This pin joins the two halves of a folding drone arm and also sets the joint's friction. All heights are from the arm's axis, upward.

- Fork, lower ear: −24 to −9. Bore 8 mm down to a seat at −15, then an M6 thread to the bottom.
- Fork, upper ear: 9 to 24, bore 12 mm.
- Tongue between them: bore 8 mm, with a spring seat at 6.
- Friction washer under the tongue, glued to the lower ear: −9 to −8, bore 8.2 mm.
- Springs: two nested disc springs, 8.2 mm bore, 2.15 mm high together when free. Pressed by 0.25 mm they give 2 kN.
- Side load from the tongue: 1.3 kN in flight.
- The arm swings 120° by hand; the fit must not rattle.
- Goes in and is tightened from above.
- Rain and dust. We need 400 a year.

The spring force should follow from the pin's lengths, not from how hard someone tightens it. So the pin screws down until a shoulder meets the seat at −15. Its step then stands at 6 + 2.15 − 0.25 = 7.9 and presses the springs by the right amount. For that, the 22.9 mm from shoulder to step is held to ±0.02 mm, as a note in the model says: 0.1 mm changes the force by about 0.8 kN, and a pin 0.1 mm short presses the springs flat. I ask the tongue's designer for the same limits on the 14 mm from its underside to its spring seat, and the fork's designer for them on the 7 mm from its seat to the top of the washer. Laminate and glue vary by more than that, so the washer should be glued in 1.2 mm thick and then faced down to that height. If all three lengths err the same way, by 0.06 mm together, the force still shifts by about 0.5 kN.

Below the step it is 7.96 mm across, and above it 11.96 mm, each with 0.04 mm of play. The larger end passes through the upper ear, so the pin drops in from above. A 10 mm hexagon, 2.5 mm high, takes the spanner.

Folding turns the tongue anticlockwise seen from above, the way the pin unscrews, and the springs drag on the step with about 1.2 N m (2 kN at 4.1 mm, friction 0.15). Nothing in the pin's shape resists this, so its thread is set with medium-strength thread locker, which must cure before the arm is first folded.

Treated as a point load over the 18 mm between the ears, 1.3 kN gives at most 6 N m, or 120 MPa in the 8 mm section. The 4.6 mm thread relief carries the springs' 2 kN at another 120 MPa, plus tightening.

I use 420 stainless, turned, hardened and ground: it resists rain, and the hard surface resists wear from folding. A grinding wheel cannot reach into a sharp corner between the 8 mm length and the step, and a radius over 0.12 mm would foul the springs. So an undercut just below the step, 1 mm wide and 0.2 mm deep, makes room for the wheel's edge. It lies within the springs, clear of the tongue's bore, and leaves the pin 7.56 mm across. There, at most 2.1 mm from the upper ear, the side load gives 1.4 N m, or 32 MPa, and the springs' 2 kN adds 45 MPa, about 77 MPa together.

The model, in FreeCAD:

```python
"""Hinge pin. Screwed down to its shoulder in the fork's lower ear, its step presses two nested disc springs on the tongue with 2 kN.
The friction washer under the tongue then holds 7 N m, about the folded arm's own weight with the aircraft on its side."""

import math
import FreeCAD as App
import Part
from FreeCAD import Vector

LEAD_IN = 0.5
RUNNING = 0.04
EAR_TOP = 24
EAR_GAP = 18
EAR_PLAY = 0.5
PIN_D, JOURNAL_D, PIN_HEX = 8, 12, 10
HINGE_SEAT, HINGE_THREAD, HINGE_RELIEF, HINGE_RELIEF_W, HINGE_HEX_T = -15, 6, 4.6, 2, 2.5  # the thread is set with thread locker
UNDERCUT, UNDERCUT_W = 0.2, 1  # below the step, for the grinding wheel's edge
FRICTION_T = 1
SPRING_WELL_DEEP = 2.5
HINGE_SPRING, HINGE_SPRING_SHUT = (16, 8.2, 0.9, 0.35), 0.25  # DIN 2093 A: outside, bore, thickness, free cone; how far it is pressed
TONGUE_EARS = [(FRICTION_T - EAR_GAP / 2, EAR_GAP / 2 - EAR_PLAY)]


def lathed(profile):
    """A piece turned about z from its half section, (radius, z)."""
    points = [Vector(r, 0, z) for r, z in profile]
    face = Part.Face(Part.makePolygon(points + points[:1]))
    return face.revolve(Vector(0, 0, 0), Vector(0, 0, 1), 360)


PIN_R, JOURNAL_FIT = ((d - RUNNING) / 2 for d in (PIN_D, JOURNAL_D))
SPRING_Z = TONGUE_EARS[0][1] - SPRING_WELL_DEEP
HINGE_STEP = SPRING_Z + 2 * HINGE_SPRING[2] + HINGE_SPRING[3] - HINGE_SPRING_SHUT  # its height above the shoulder, 22.9, is held to 0.02 either way
HINGE_PIN = [(0, -EAR_TOP), (HINGE_THREAD / 2 - 0.7, -EAR_TOP), (HINGE_THREAD / 2, 0.7 - EAR_TOP), (HINGE_THREAD / 2, HINGE_SEAT - HINGE_RELIEF_W),
             (HINGE_RELIEF / 2, HINGE_SEAT - HINGE_RELIEF_W), (HINGE_RELIEF / 2, HINGE_SEAT), (PIN_R - LEAD_IN, HINGE_SEAT),
             (PIN_R, HINGE_SEAT + 1), (PIN_R, HINGE_STEP - UNDERCUT_W), (PIN_R - UNDERCUT, HINGE_STEP - UNDERCUT_W), (PIN_R - UNDERCUT, HINGE_STEP), (JOURNAL_FIT, HINGE_STEP), (JOURNAL_FIT, EAR_TOP), (0, EAR_TOP)]

pin = lathed(HINGE_PIN)

corner_r = PIN_HEX / 2 / math.cos(math.pi / 6)
corners = [Vector(corner_r * math.cos(i * math.pi / 3), corner_r * math.sin(i * math.pi / 3), EAR_TOP) for i in range(6)]
hexagon = Part.Face(Part.makePolygon(corners + corners[:1])).extrude(Vector(0, 0, HINGE_HEX_T))

result = pin.fuse(hexagon).removeSplitter()
Part.show(result)
```
